Each speed controller on our quadcopter is a 24 x 13 mm circuit board of about 4 g that has to be held above a flat plywood arm, insulated from shock. Its underside has two bare patches of about 5 x 6.5 mm, one on each side of the processor, and this part goes on each patch. Leads 1.2 mm thick are soldered underneath and leave at the inner end, where they must climb over a plate 2 mm thick. Assume a 50 g knock in a crash, dry air and some warmth from the board. With two to a controller and four controllers a craft, that makes 800 a year.

Foam with adhesive on both faces holds the board and cushions it in one piece, with no holes in a crowded board. It is laser-cut from sheet, since a block this small is hard to cut square by hand.

The footprint is 4.5 x 6 mm, which stays on the bare patch with a little room for placing it. In a 50 g knock the board pulls with 0.004 x 9.81 x 50 = 2 N. Over two pads, 54 mm², that is 0.04 MPa, a light load for foam tape.

The height is 6 mm. The leads need 2 + 1.2 = 3.2 mm to pass over the plate, so 2.8 mm is left for the foam to squash before they are pinched.

The model, in CadQuery:

```python
"""Controller pad."""

import cadquery as cq

ESC_PAD = (4.5, 6, 6)                # foam, adhesive on both faces

pad = cq.Workplane("XY").box(*ESC_PAD, centered=(True, True, False))

result = pad
```
